- Each of a drone's six motor pods shows a white light at its tip; this part covers it. 1,800 a year.
- Datum: a point on the pod's flat front face, midway across and 7.2 mm below its top edge. The part is bonded there, centred on that point. The face is 13.7 mm high and 33 mm wide, of which the middle 29 mm is flat; the corners beside it are rounded.
- Inside: a board with three LEDs, 22 × 8.6 × 1 mm, is bonded to the same face, centred on the same point. The LEDs need 3 mm in front of the board.
- Just above, a hood stands out about 7 mm from the face.
- Load: a 20 N knock against a van's wall.
- Sun, farm chemicals and a rinsing hose. Light must get out ahead and to the sides.

The light has to leave on all sides and the cover has to survive knocks, which points to clear polycarbonate. Acrylic is as clear, but chips more easily. Polycarbonate falls short on sun and farm chemicals, though: plain grades yellow, and the solvents in many sprays craze it. So I choose a UV-stabilised clear amorphous nylon, which is tough too and stands such solvents far better. A small one-cavity mould suits 1,800 a year.

I make it an open box, 26 × 12 mm and 7 mm deep, with 1.2 mm walls all over so that it fills and cools evenly. Its room at the foot is 23.6 × 9.6 mm. That leaves 0.8 mm at each end of the board and 0.5 mm at each side. In front of the board 4.8 mm stay free.

The sides have 2° of draft, and the front edge is rounded by 2.1 mm, so a knock slides off. At 7 mm the front comes level with the hood, which takes knocks from above. The rim is flat and carries the adhesive, which also keeps water out. The gate sits at one end of the rim, clear of the front.

CAD program (build123d, mm):

```python
"""Lamp lens, moulded in UV-stabilised clear amorphous nylon."""

from build123d import *

LENS_W = 26
LENS_H = 12
LENS_DEPTH = 7
LENS_WALL = 1.2


def pad(x0, x1, width, radius=1):
    with BuildSketch() as shape:
        with Locations(((x0 + x1) / 2, 0)):
            RectangleRounded(x1 - x0, width, radius)
    return shape.sketch


def lens_body(inset):
    with BuildPart() as body:
        extrude(pad(inset - LENS_W / 2, LENS_W / 2 - inset, LENS_H - 2 * inset, 2.6 - inset), LENS_DEPTH - inset, taper=2)
        fillet(body.edges().group_by(Axis.Z)[-1], 2.1 - inset)
    return body.part


outside, inside = lens_body(0), lens_body(LENS_WALL)
with BuildPart() as lens:
    add(outside)
    add(inside, mode=Mode.SUBTRACT)

result = lens.part
```
